A lift-out spray tank has to stand on the ground by itself when it is full. It needs a support at each corner of its floor, and all four should be the same piece; that makes 6,000 a year.

The tank is blown from HDPE with a 2 mm wall. Taken from the middle of its flat floor, the floor reaches 53 mm one way and 72 mm the other, with bevelled, rounded corners. Its lower edge is rounded too, to 5 mm, so the flat part ends 5 mm inside this outline. In the middle hangs a drain whose cap is 43 mm across and reaches 34 mm below the floor. It must not touch the ground.

The full tank weighs about 65 N, and set down carelessly it lands on one corner. It drops into the aircraft through a bay that is hardly larger than the floor, so nothing may stand out past the floor's outline. Expect spray chemicals, mud and rinsing.

The foot must join to a thin HDPE wall that liquid lies behind, so screws are out. I mould it in HDPE too and weld its closed, flat top to the floor.

It is 40 mm high, which keeps the drain cap 6 mm off the ground. In plan it is 25 × 25 mm with one corner cut off by 11 mm. That bevel follows the floor's corner, so the foot stays inside the outline. Because the plan is the same about its diagonal, one piece serves all four corners when turned. Its inner corner stands 26 and 44 mm from the floor's middle, so its outer sides run 2 to 4 mm past the flat, and the rounded edge leaves a gap of up to some 2 mm there. The weld takes the other three quarters of the top, some 435 mm²; 65 N pressed evenly on that is 0.15 MPa. A careless landing presses on the bevel's rim instead, 12.5 mm outside the weld's middle, and so pulls at the weld's inner corner with some 0.8 MPa. HDPE yields at over 20 MPa. The gap has to be rinsed out with the tank.

Inside it is hollow and open at the bottom, so that the walls cool evenly and do not sink. They are 2 mm thick at the rim and 3.3 mm near the top, with a degree of draft inside and out. The whole 65 N on one foot is spread over some 160 mm² at the rim, less than 0.5 MPa. The top is 2.5 mm thick.

The model, in CadQuery:

```python
"""Tank foot. A hollow corner post, welded under the tank's floor so that the tank can stand.

The origin is the top's corner nearest the floor's middle, 26 mm from it in x and 44 mm in y; the foot reaches down from z = 0.
"""

import cadquery as cq

FOOT_SIZE = 25
FOOT_H = 40

plan = [(0, 0), (FOOT_SIZE, 0), (FOOT_SIZE, FOOT_SIZE - 11), (FOOT_SIZE - 11, FOOT_SIZE), (0, FOOT_SIZE)]

# The plan is symmetric in x and y, so it can be drawn on YX, which faces down
foot = cq.Workplane("YX").polyline(plan).close().extrude(FOOT_H, taper=1)
hollow = (
    cq.Workplane("XY", origin=(0, 0, -FOOT_H))
    .polyline(plan)
    .close()
    .offset2D(-2.7)
    .extrude(FOOT_H - 2.5, taper=1)
)

result = foot.cut(hollow)
```
